We need the outer walls of the bottom section of a van storage unit. Datum: middle of the front face, at floor level. The section is 1,016 wide, 360 deep and 365 high, since the sections above match it.

A floor and a top panel, each 1,014 wide, fit inside against the back and sides. They have 20 mm weld flanges at the sides and 30 mm at the back. Their front rails lie flush with the front face, from 0 to 30 and from 321 to 365 high, and end 479.8 either side of the middle. A drawer front 951 × 286 closes the opening, with 2.5 mm all round.

Drawer supports are welded to the sides, 79 and 303 behind the front. With the full drawer out, the front ones press down with 450 N each. The sections above put about 1,100 N on each side. Wet tools, muddy boots. 1,500 a year.

One sheet of 1 mm DC01 steel can make the back, both sides and both front posts. It is laser cut, about 1,830 × 365 mm flat, and folded six times. That leaves no seam at the corners, and only the two panels have to be welded in to close the box. The load is small for the section. With the drawer out, a side takes up to 1,100 + 450 = 1,550 N, which is 4.3 MPa on 360 × 1 mm. So thin a wall buckles before it yields, at about 5.9 MPa if it is flat and held at its edges. Even then its folded corners go on carrying: 30 mm of wall at each, at 140 MPa, bears 8,400 N.

The posts are 30 mm wide, which leaves the 956 mm opening that the drawer front and its gaps need. Along the opening their edges turn in by 22 mm, which stiffens them and keeps a raw edge away from hands. Above and below it the posts run on without that return, 28 mm wide, and meet the rails' ends with a 0.2 mm gap for a MIG weld. The inside bend radius is 1 mm throughout. The shell is powder coated after welding.

CAD program (CadQuery, mm):

```python
"""Base shell."""

import math

import cadquery as cq

T = 1  # thickness of the sheet
BEND = 1  # inside radius of every bend
EDGE = BEND + T  # from a face to the end of its bend
SEAM = 0.2  # gap at a welded corner
WIDTH, DEPTH = 1016, 360
BASE_H = 365
FRAME, BASE_RAIL = 30, 44  # faces of posts and rails; the base's top rail
POST_RETURN = 22

x = WIDTH / 2
opening = BASE_H - FRAME - BASE_RAIL

# Back, both sides and the faces of both front posts
cavity = (
    cq.Workplane("XY", origin=(0, T, 0))
    .box(WIDTH - 2 * T, DEPTH - 2 * T, BASE_H, centered=(True, False, False))
    .edges("|Z")
    .fillet(BEND)
)
front = cq.Workplane("XY").box(
    WIDTH - 2 * (FRAME - EDGE), EDGE, BASE_H, centered=(True, False, False)
)
shell = (
    cq.Workplane("XY")
    .box(WIDTH, DEPTH, BASE_H, centered=(True, False, False))
    .edges("|Z")
    .fillet(EDGE)
    .cut(cavity)
    .cut(front)
)

# Post returns, bent inwards between the rails; posts run past the rails
u = x - FRAME
mid = math.sqrt(0.5)
post_return = (
    cq.Workplane("XY", origin=(0, 0, FRAME + SEAM))
    .moveTo(u, POST_RETURN)
    .lineTo(u, EDGE)
    .threePointArc((u + EDGE - EDGE * mid, EDGE - EDGE * mid), (u + EDGE, 0))
    .lineTo(u + EDGE, T)
    .threePointArc((u + EDGE - BEND * mid, EDGE - BEND * mid), (u + T, EDGE))
    .lineTo(u + T, POST_RETURN)
    .close()
    .extrude(opening - 2 * SEAM)
)

result = shell.union(post_return).union(post_return.mirror("YZ"))
```
